- Draws a drive tray the last 4 mm on to its connector, against 25 N, and locks it in the bay.
- Datum: the pivot, handle shut; x rearwards, z outward to the bay's wall.
- Turns on a 2.5 pin between two ears, 9.9 apart.
- Handle: flat seat at x = -7.4, with 2.2 studs at z = -9.5 and -0.8.
- Bay wall: a cut-out 11 high, its front edge at x = -1.5, from z = 6.5 out to 8.9.
- At 55° open its claws must lie inside the tray's side face, z = 5.9, and rest with their rear sides on a ledge of the rail; what lies on the handle stays in front of the bay and may stand out further.
- A coil spring, 4.1 diameter and 5.4 long, sits on the pin between its sides.
- Jammed tray: 350 N at the cut-out's edge.
- 200 swaps, indoor air, 300,000 a year.

At 350 N each of two claws takes 175 N, 2.5 mm out from a root 3.1 mm deep. In 1 mm sheet that is 175 × 2.5 / 1.6 = 270 MPa, with rubbing on a sheet edge. Stainless 420 is cut and folded soft in a progressive die, then hardened to 42 HRC, which gives ample strength and a hard flank.

The piece is a U, 9.5 mm wide, with inside bends of 1.5 mm. Its base lies on the handle and its two cheeks straddle the coil spring. The claws reach 8.1 mm from the pivot, 2.2 mm beyond the tray's side when shut. At 55° they drop inside it. Their rear flanks slope, to lie flat on the rail's ledge.

The pin's bore is 2.65 mm and the stud holes are 2.4, with play for movement in the quench. The claws' corners are rounded by 0.6 mm, to ride into the cut-out.

The part in CadQuery (millimetres):

```python
"""Cam claw."""

import cadquery as cq

EAR_Y = 4.95
LEVER_FRONT = -9
LEVER_WALL = 1.6
STUD_D = 2.2
STUD_Z = (-9.5, -0.8)
CAM_T, CAM_X, CAM_Y, CAM_Z, CAM_R = 1, LEVER_FRONT + LEVER_WALL, EAR_Y - 0.2, (-12.5, 2.2), 4.4
CAM_BEND, CAM_LIP = 1.5 * CAM_T, -3.8
CLAW_X, CLAW_Z = (-1.5, 0.3), 8.1  # shut, the claws stand 2.2 above the rail, in a cut-out 3 behind the bay's face
FLANK = ((1.6, 4, 0.6), (CLAW_X[1], CLAW_Z, 0.6))  # open, the claws' rear flanks lie on the rail's ledge
CHEEK = ((CAM_LIP, CAM_Z[0], 0.5), (CAM_LIP, -CAM_R, 1.5), (CAM_R, -CAM_R, 4.2), (CAM_R, 4, 2.2), *FLANK,
         (CLAW_X[0], CLAW_Z, 0.6), (CLAW_X[0], 3.8, 0.6), (CAM_LIP, CAM_Z[1], 0.6))  # x, z, radius
PIN_D = 2.5
CAM_BORE, STUD_HOLE = PIN_D + 0.15, STUD_D + 0.2

length, height = CAM_R - CAM_X, -2 * CAM_Z[0]
channel = (
    cq.Workplane("XY")
    .box(length, 2 * CAM_Y, height, centered=(False, True, True))
    .edges("|Z and <X")
    .fillet(CAM_BEND + CAM_T)
    .translate((CAM_X, 0, 0))
)
inside = (
    cq.Workplane("XY")
    .box(length, 2 * (CAM_Y - CAM_T), height, centered=(False, True, True))
    .edges("|Z and <X")
    .fillet(CAM_BEND)
    .translate((CAM_X + CAM_T, 0, 0))
)

cheek = (
    cq.Workplane("XZ")
    .polyline([(CAM_X, CAM_Z[0]), *[p[:2] for p in CHEEK], (CAM_X, CAM_Z[1])])
    .close()
    .extrude(CAM_Y, both=True)
)
for x, z, radius in CHEEK:
    cheek = cheek.edges(cq.selectors.NearestToPointSelector((x, 0, z))).fillet(radius)

bore = cq.Workplane("XZ").circle(CAM_BORE / 2).extrude(CAM_Y, both=True)
stud_holes = (
    cq.Workplane("YZ")
    .workplane(offset=CAM_X)
    .pushPoints([(0, z) for z in STUD_Z])
    .circle(STUD_HOLE / 2)
    .extrude(CAM_T)
)

result = channel.cut(inside).intersect(cheek).cut(bore).cut(stud_holes)
```
